All the plugs of a wafer prealigner meet on this panel. Origin: middle of its lower edge, outer face. The frame behind lies 3 back and has M3 threads at x ±35, y 16 and 114. The cover leaves an opening from x -42 to 42 and y -1.5 to 121.

- Power connector, centre y 37.5: its 21 x 21 insert passes through, two M3 at ±15 above and below.
- Two D-subs, shell size E, y 79.5 and 99.5, mounted from behind: flange 30.8 x 12.5, shell standing 6 before it, posts 25 apart and 4.8 high. Their shells must bond to the panel, as the cable screens end there.
- Two air fittings screwed into the frame at x 32, y 50 and 70, hexagon 11.1. They and their tubes stay when the panel comes off.
- M4 studs at (0, 7.5) and (-15, 7.5). The first is an earth stud with a 4.6 knurl that must bond to the panel.

Closing the power latch takes 20 N. 300 a year.

The panel fills the 3 mm in front of the frame, so it is a 3 mm aluminium plate, 81 x 119.5, with countersunk screws. At this volume milling makes the cutouts without a tool to pay for.

A pocket behind the D-subs thins the plate to 1.2. Their 6 mm shells then stand 4.8 out, level with the posts. One pocket of 35 x 37 takes both flanges. The power connector's screws go straight into threads in the full 3 mm.

The air fittings can't come off with the panel, so a notch 39 high opens to the side edge. The hexagons are 12.8 over their corners and have 3 mm above and below, and the panel lifts away past the tubes.

Both stud holes are 4.5. The earth stud's knurl is 0.1 larger and cuts into the metal, so that hole is masked when the panel is anodised. So is the pocket's floor, where the D-sub shells touch the panel.

The part in build123d (millimetres):

```python
"""Connector panel."""

import math
from build123d import *

clear_d = {3: 3.4, 4: 4.5, 5: 5.5}
step_r = 3.5
panel_w = 81
panel_h = 119.5
panel_t = 3
panel_corner = 3
panel_r = 3
panel_screws = [(x, y) for x in (-35, 35) for y in (16, 114)]
panel_csk_d = 6
dsub_ys = {"X2": 79.5, "X3": 99.5}
dsub_posts, dsub_land = 25, 1.2  # IEC 60807 shell size E, 4-40 UNC posts
dsub_cut = (20.5, 11.8)
dsub_slant = 80
dsub_pocket = (35, 37)
post_hole_d = 3.1
cut_r = 2
power_y, power_screws, power_cut = 37.5, 30, 22  # size 3A bulkhead housing
port_ys = (50, 70)
notch_h = 39  # the panel comes off past the fittings and their tubes
notch_l, notch_r = 17, 3
stud_xs = (-15, 0)
stud_y = 7.5
UNDER = (Align.CENTER, Align.CENTER, Align.MAX)


def bored(d, depth):
    Cylinder(d / 2, depth, align=UNDER, mode=Mode.SUBTRACT)


def countersunk(size, through, rim_d):
    bored(clear_d[size], through)
    Cone(clear_d[size] / 2, rim_d / 2, (rim_d - clear_d[size]) / 2, align=UNDER, mode=Mode.SUBTRACT)


post_holes = [(side * dsub_posts / 2, y) for y in dsub_ys.values() for side in (-1, 1)]
power_holes = [(0, power_y + side * power_screws / 2) for side in (-1, 1)]
stud_holes = [(x, stud_y) for x in stud_xs]


def make_blank_panel():
    """Origin: the middle of the lower edge, on the outer face; z points out."""
    with BuildPart() as panel:
        with BuildSketch() as outline:
            Rectangle(panel_w, panel_h, align=(Align.CENTER, Align.MIN))
            chamfer(outline.vertices(), panel_corner)
            fillet(outline.vertices(), panel_r)
        extrude(amount=-panel_t)
        with Locations(panel_screws):
            countersunk(3, panel_t, panel_csk_d)
    return panel.part


def d_shape(width, height, radius):
    """The outline of a D-sub shell, wide side up; width is taken over the rounded corners."""
    lost = radius / math.tan(math.radians(dsub_slant / 2)) - radius
    with BuildSketch(mode=Mode.PRIVATE) as outline:
        Trapezoid(width + 2 * lost, height, dsub_slant, rotation=180)
        fillet(outline.vertices(), radius)
    return outline.sketch


with BuildPart() as panel:
    add(make_blank_panel())
    with BuildSketch(Plane.XY.offset(-dsub_land)):
        with Locations((0, sum(dsub_ys.values()) / 2)):
            RectangleRounded(*dsub_pocket, step_r)
    extrude(amount=-panel_t, mode=Mode.SUBTRACT)
    with BuildSketch():
        with Locations([(0, y) for y in dsub_ys.values()]):
            add(d_shape(*dsub_cut, cut_r))
        with Locations((0, power_y)):
            RectangleRounded(power_cut, power_cut, cut_r)
        with Locations((panel_w / 2, sum(port_ys) / 2)):
            RectangleRounded(2 * notch_l, notch_h, notch_r)
        for holes, d in ((post_holes, post_hole_d), (power_holes, 3), (stud_holes, clear_d[4])):
            with Locations(holes):
                Circle(d / 2)
    extrude(amount=-panel_t, mode=Mode.SUBTRACT)

result = panel.part
```
